- Front wall panel beside the load locks of a wafer machine. It carries the operator's console and faces a clean room.
- Positions are from the machine's centre line and the floor.
- Space: 984.5 to 1620 across, 20 to 2236 high. The frame's rails lie 50 mm behind the front face, with 6.6 mm holes at 1178.5 and 1426.5 across, 55 and 2204 high. Screws come from behind; none may show.
- Left edge: a recess 35 mm deep. Right edge: the enclosure's corner, where the side panel starts 51 mm back.
- Console parts, centred at 1300: a 5 kg monitor, VESA 100, at 1351, with one cable from its middle; a shelf 235 deep, tapped M5 at ±220, 1115 and 1168 high, its lower edge at 1100; a storage pocket bonded on behind, 390 x 34 inside, at 927.
- Hands lean on the shelf's front edge with 150 N.
- Quantity: 12 a year.

At 12 a year a press tool would never pay, so the panel is a tray of 2.5 mm DC01, laser cut and folded. All the console's openings come in the same cut.

- **Sides:** folded back 50 mm to the frame. They stiffen the sheet, line the 35 mm recess on the left and close the corner on the right to within 1 mm of the side panel.
- **Top and bottom:** folded back 50 mm, then turned into 35 mm lips that lie on the rails. Each lip has two M6 threads, so the screws come from behind and the front stays plain.
- **Shelf:** four 5.5 mm holes. A 150 N lean at 235 mm, pivoting on the shelf's lower edge, pulls 150 x 235/68 = 520 N on the upper pair. The holes are 95 and 100 mm from the folded sides, not in the middle of the sheet.
- **Monitor:** four 4.5 mm holes on a 100 mm square, round a 40 mm hole for the cable.
- **Pocket:** a 388 x 32 mm opening.

The part in OpenSCAD (millimetres):

```openscad
// Console panel. The origin is the middle of its lower edge, on the front face: 1302.5 across from the machine's centre line and 35 above the floor. y runs back into the machine, z up.

$fn = 96;

function both(half, middle = 0) = [middle - half, middle + half];
function grid(us, vs) = [for (u = us, v = vs) [u, v]];
function corners(wide, high, at = [0, 0]) = grid(both(wide / 2, at[0]), both(high / 2, at[1]));

CLEAR_4 = 4.5;
CLEAR_5 = 5.5;
HALF = 1620;
SKIN = 2.5;
DEPTH = 50;
LIP = 35;
FOLD = 2 * SKIN;  // outside radius of a bend
PANEL_Z = 35;
SEAM_Z = 2230;
SEAM = 12;
PANEL_H = SEAM_Z - SEAM / 2 - PANEL_Z;
JOINT = 2;  // half gap at a plain seam
LIP_SCREW = 20;
STRIP_X = 920;
STRIP_W = 130;
RIGHT_SEAM = 440;
EDGE_SCREW = (RIGHT_SEAM - JOINT - DEPTH - 1) / 2;  // from each side of the panel to its screws: half the width of the side panel round the corner
WING_IN = STRIP_X + STRIP_W / 2;
PANEL_W = HALF - WING_IN;
PANEL_MIDDLE = (HALF + WING_IN) / 2;
CONSOLE_X = 1300;
MONITOR_Z = 1351;
VESA = 100;
SHELF_H = 83;
SHELF_Z = 1100;
SHELF_HOLES = grid(both(220), [15, SHELF_H - 15]);
POCKET_W = 388;
POCKET_H = 32;
POCKET_Z = 927;
eps = 0.01;

module rounded(wide, high, radius, at = [0, 0]) {
    hull()
        for (p = corners(wide - 2 * radius, high - 2 * radius, at))
            translate(p) circle(radius);
}

// The section of a sheet bent round a closed rectangle, its low corner at the origin.
module folded(wide, high) {
    middle = [wide / 2, high / 2];
    difference() {
        rounded(wide, high, FOLD, middle);
        rounded(wide - 2 * SKIN, high - 2 * SKIN, FOLD - SKIN, middle);
    }
}

// Cuts an XZ profile through the sheet between two levels of y.
module cut_y(start, end) {
    translate([0, end + eps, 0])
        rotate([90, 0, 0])
            linear_extrude(end - start + 2 * eps)
                children();
}

module holes(diameter, start, end, at) {
    cut_y(start, end)
        for (p = at)
            translate(p) circle(d = diameter);
}

// A panel folded back on four sides, with lips at top and bottom.
module tray(wide, depth = DEPTH) {
    half = wide / 2;
    difference() {
        union() {
            translate([FOLD - half, 0, 0])
                rotate([90, 0, 90])
                    linear_extrude(wide - 2 * FOLD)
                        difference() {
                            folded(depth, PANEL_H);
                            translate([depth - SKIN - eps, LIP])
                                square([SKIN + 2 * eps, PANEL_H - 2 * LIP]);
                        }
            translate([-half, 0, FOLD])
                linear_extrude(PANEL_H - 2 * FOLD)
                    difference() {
                        folded(wide, 2 * depth);
                        translate([-eps, depth])
                            square([wide + 2 * eps, depth + eps]);
                    }
        }
        holes(6, depth - SKIN, depth, grid(both(half - EDGE_SCREW), [LIP_SCREW, PANEL_H - LIP_SCREW]));
    }
}

module console_panel() {
    x = CONSOLE_X - PANEL_MIDDLE;
    difference() {
        tray(PANEL_W);
        cut_y(0, SKIN)
            rounded(POCKET_W, POCKET_H, 3, [x, POCKET_Z - PANEL_Z]);
        holes(CLEAR_4, 0, SKIN, corners(VESA, VESA, [x, MONITOR_Z - PANEL_Z]));
        holes(CLEAR_5, 0, SKIN, [for (p = SHELF_HOLES) [x + p[0], SHELF_Z - PANEL_Z + p[1]]]);
        holes(40, 0, SKIN, [[x, MONITOR_Z - PANEL_Z]]);  // the monitor's cable
    }
}

console_panel();
```
